- Joins a drone's rotor motor to its arm and houses the motor's controller.
- Datum: the arm tube's axis is x, outward; the motor's axis crosses it at x = 0; z is up.
- Arm: carbon tube, 40 mm outside, ending at x = 14.
- Motor: four M4 screws at x = ±9.4, y = ±22.6, on a 3 mm lid over the controller.
- Controller: 118 × 35 × 14 mm, x from -78 to 40, sealed in with resin. Two 3 mm pegs at (-70, 14) and (12, -14) must place it within 0.1 mm. It must shed its heat.
- Leads arrive inside the tube. On the two rear arms a 5 mm lead to the spray atomizer leaves downward at x = 34, through a grommet that needs an 8 mm hole. A round lamp lens, 39.8 mm spigot, closes the outer end.
- A side bracket bolts on below the tube at x = -73 and -55.
- Loads: 189 N of lift, 9 N m of motor torque.
- Rinse water, chemicals; 2,000 a year.

Clamp and controller box share one section along the arm, so I extrude it in 6061-T6, saw it to 135 mm and mill the rest. The metal also carries the controller's heat into the rotor's wash.

The clamp has a 3 mm wall round the tube and a 2 mm slit below. Two pairs of ears take M4 bolts; the inner pair also holds the side bracket. Between them the ears are milled away for weight. Four M4 screws through the sides enter the tube, so it can't turn or slide if the clamp relaxes.

Above it the box is 56 mm wide with 2.5 mm side walls. Its floor lies 2 mm over the tube's crown, which keeps the motor low. Thick pads remain at the sides for the motor's screws, and at the corners for the lid's.

Leads rise through a port at x = 27, beyond the tube's end, so the carbon needs no large hole. The peg holes are drilled in the same setting as the motor's.

CAD program (FreeCAD, mm):

```python
"""Motor mount."""

import FreeCAD as App
import Part
from FreeCAD import Vector

TUBE_D = 40
MOUNT_IN, MOUNT_OUT, MOUNT_W, MOUNT_R = -85, 50, 56, 23
BOX_BOTTOM = 17
BOX_FLOOR = 22
BOX_TOP = 41
CLAMP_SLIT, CLAMP_EAR, CLAMP_BOTTOM, CLAMP_Z = 1, 6, -37, -31
CLAMP_EARS = [(-29, 29), (-80, -48)]
TUBE_SCREWS = (-9, 9)
LENS_SCREW = 44
LEAD_HOLE_X = 34
CABLE_PORT_X = 27
LID_SCREWS = [(x, y) for x in (MOUNT_IN + 4.5, MOUNT_OUT - 4.5) for y in (-23.5, 23.5)]
BASE_SCREWS = [(x, y) for x in (-9.4, 9.4) for y in (-22.6, 22.6)]  # under four of the stator's windows, for the driver
CONTROLLER_PEGS, PEG = [(-70, 14), (12, -14)], 3  # they place the controller's sockets under the stator's pins, within 0.1
BOX_GROOVES = (21, 36)
SWIVEL_X = -64
GROMMET_HOLE = 8
PITCH = {3: 0.5, 4: 0.7, 5: 0.8, 6: 1, 8: 1.25}
CLEAR = {3: 3.4, 4: 4.5, 5: 5.5, 6: 6.6}
UP, DOWN = (0, 0, 1), (0, 0, -1)


def block(x, y, z):
    return Part.makeBox(x[1] - x[0], y[1] - y[0], z[1] - z[0], Vector(x[0], y[0], z[0]))


def upright(edge):
    return edge.BoundBox.ZLength > 1


# holes are (at, along, d, depth, kind); kind: drill, ream, tap (through) or blind (tapped)
def drill(body, holes):
    """Cuts the holes, each with its drill's point; a blind thread has three more pitches of core hole."""
    cutters = []
    for at, along, d, depth, kind in holes:
        at, along = Vector(*at), Vector(*along)
        core, floor = d / 2, depth
        cutters.append(Part.makeCylinder(d / 2, depth + 1, at - along, along))
        if kind == "blind":
            core, floor = (d - PITCH[d]) / 2, depth + 3 * PITCH[d]
            cutters.append(Part.makeCylinder(core, floor - depth, at + along * depth, along))
        cutters.append(Part.makeCone(core, 0, 0.6 * core, at + along * floor, along))
    return body.cut(cutters)


def mount_section():
    """The clamp, before it is slit, under the controller's box."""
    length = MOUNT_OUT - MOUNT_IN
    x = (MOUNT_IN, MOUNT_OUT)
    section = Part.makeCylinder(MOUNT_R, length, Vector(MOUNT_IN, 0, 0), Vector(1, 0, 0))
    section = section.multiFuse([
        block(x, (-MOUNT_W / 2, MOUNT_W / 2), (BOX_BOTTOM, BOX_TOP)),
        block(x, (-CLAMP_EAR, CLAMP_EAR), (CLAMP_BOTTOM, 0)),
    ]).removeSplitter()
    grooves = [block(x, (y - 0.6, y + 0.6), (z - 0.75, z + 0.75))
               for y in (MOUNT_W / 2, -MOUNT_W / 2) for z in BOX_GROOVES]
    tube = Part.makeCylinder(TUBE_D / 2, length, Vector(MOUNT_OUT, 0, 0), Vector(-1, 0, 0))
    return section.cut(grooves + [tube])


CLAMP_BOLTS, BRACKET_BOLTS = (-18, 18), (SWIVEL_X - 9, SWIVEL_X + 9)
MOUNT_TOP_HOLES = [*(((x, y, BOX_TOP), DOWN, 3, 7, "blind") for x, y in LID_SCREWS),
                   *(((x, y, BOX_TOP), DOWN, 4, 9, "blind") for x, y in BASE_SCREWS)]
PEG_HOLES = [((x, y, BOX_FLOOR), DOWN, PEG + 0.05, PEG + 0.5, "drill") for x, y in CONTROLLER_PEGS]
MOUNT_SIDE_HOLES = [*(((x, -CLAMP_EAR, CLAMP_Z), (0, 1, 0), CLEAR[4], 2 * CLAMP_EAR, "drill") for x in CLAMP_BOLTS + BRACKET_BOLTS),
                    *(((x, s * MOUNT_R, 0), (0, -s, 0), d, 5, "tap") for x, d in (*((x, 4) for x in TUBE_SCREWS), (LENS_SCREW, 3)) for s in (1, -1)),
                    ((LEAD_HOLE_X, 0, -MOUNT_R), UP, GROMMET_HOLE, 5.5, "drill")]


def mount_pocket():
    x0, x1, y1 = MOUNT_IN + 2.5, MOUNT_OUT - 2.5, MOUNT_W / 2 - 2.5
    z = (BOX_FLOOR, BOX_FLOOR + BOX_TOP)
    bosses = []
    for y in (MOUNT_W / 2, -MOUNT_W / 2):
        bosses.append(block((-14.5, 14.5), (y - 9.75, y + 9.75), z))
        for x in (MOUNT_IN, MOUNT_OUT):
            bosses.append(block((x - 9, x + 9), (y - 9.5, y + 9.5), z))
    pocket = block((x0, x1), (-y1, y1), z).cut(bosses)
    # the pocket's own corners are round, those of the bosses stay sharp
    corners = []
    for e in pocket.Edges:
        c = e.CenterOfMass
        if upright(e) and (abs(c.y) > y1 - 0.01 or c.x < x0 + 0.01 or c.x > x1 - 0.01):
            corners.append(e)
    return pocket.makeFillet(4.2, corners)


part = mount_section().cut(mount_pocket())

cable_port = block((CABLE_PORT_X - 9, CABLE_PORT_X + 9), (-12, 12), (BOX_FLOOR - 12, BOX_FLOOR))
cable_port = cable_port.makeFillet(5, [e for e in cable_port.Edges
                                       if len(e.Vertexes) == 2 and e.BoundBox.XLength < 0.1 and e.BoundBox.YLength < 0.1])
part = part.cut(cable_port)

ends = [MOUNT_IN, *(x for ear in sorted(CLAMP_EARS) for x in ear), MOUNT_OUT]
part = part.cut([block(ends[k:k + 2], (-8, 8), (CLAMP_BOTTOM, -MOUNT_R - 0.3)) for k in (0, 2, 4)])
part = part.cut(block((MOUNT_IN, MOUNT_OUT), (-CLAMP_SLIT, CLAMP_SLIT), (CLAMP_BOTTOM, 0)))
part = drill(part.removeSplitter(), MOUNT_TOP_HOLES + PEG_HOLES + MOUNT_SIDE_HOLES)

result = part
Part.show(result)
```
